- Insulates the wires in one slot of a motor's stator from the iron. A motor has 36 slots, so 108,000 are needed a year.
- The slot, measured from the shaft's axis, runs from radius 71 to 98 mm. It widens from 6.2 to 10.9 mm, has 1.5 mm radii at its outer corners, and is 230 mm long. Wires enter by a 3 mm mouth on the inner side.
- 90 enamelled wires of 1.18 mm are drawn in over the slot's stamped edges.
- A wedge, 5.5 mm wide and 2 mm thick, then closes the slot at radius 71 to 73 mm, between the insulation's two sides.
- The coil ends begin 5 mm outside each end of the slot.
- The supply is 220 V three-phase from a drive. The coil ends reach an estimated 132 °C, and everything is impregnated with varnish.

The slot needs a thin, tough barrier that stands 132 °C and the drawing-in of wires. Aramid paper does both. Polyester film, good for about 130 °C, would have no reserve.

I cut the paper flat on a steel-rule die and fold it hot to a U that follows the slot's sides and foot. It stays open towards the bore, where the wires come in and the wedge goes.

The paper is 0.3 mm thick. At the slot's narrow end that leaves 6.2 − 0.6 = 5.6 mm for the 5.5 mm wedge; 0.4 mm paper would leave 5.4 mm and the wedge wouldn't enter. It takes about 0.3 × 64 = 19 mm² of a 231 mm² slot.

The liner is 238 mm long, so 4 mm stand out at each end. There the wires leave the slot past the sharp edge of the last sheet. The cuff still ends 1 mm short of the coil ends.

CAD program (CadQuery, mm):

```python
"""Slot liner."""

import math
import cadquery as cq

STATOR_Y = 113
STATOR_END = 355
REGISTER = 6
SLOTS = 36
TOOTH = 6.2
SLOT_TOP = 71
SLOT_FOOT = 98
SLOT_R = 1.5
LINER_T = 0.3
CUFF = 4
CORE_Y, CORE_END = STATOR_Y + REGISTER, STATOR_END - REGISTER
CORE_L = CORE_END - CORE_Y
SLOT_ANGLE = 180 / SLOTS


def slot_half(r):
    """Half a slot's width at radius r, between teeth with parallel sides."""
    return r * math.tan(math.radians(SLOT_ANGLE)) - TOOTH / 2 / math.cos(math.radians(SLOT_ANGLE))


def slot_outline(top, inset=0):
    foot, side = SLOT_FOOT - inset, inset / math.cos(math.radians(SLOT_ANGLE))
    points = [
        (top, side - slot_half(top)),
        (foot, side - slot_half(foot)),
        (foot, slot_half(foot) - side),
        (top, slot_half(top) - side),
    ]
    return cq.Sketch().polygon(points + points[:1]).vertices(">X").fillet(SLOT_R - inset)


outside, inside = slot_outline(SLOT_TOP + 0.1), slot_outline(SLOT_TOP, LINER_T)
length = CORE_L + 2 * CUFF
liner = (
    cq.Workplane("XY")
    .placeSketch(outside)
    .extrude(length)
    .cut(cq.Workplane("XY").placeSketch(inside).extrude(length))
)

result = liner
```
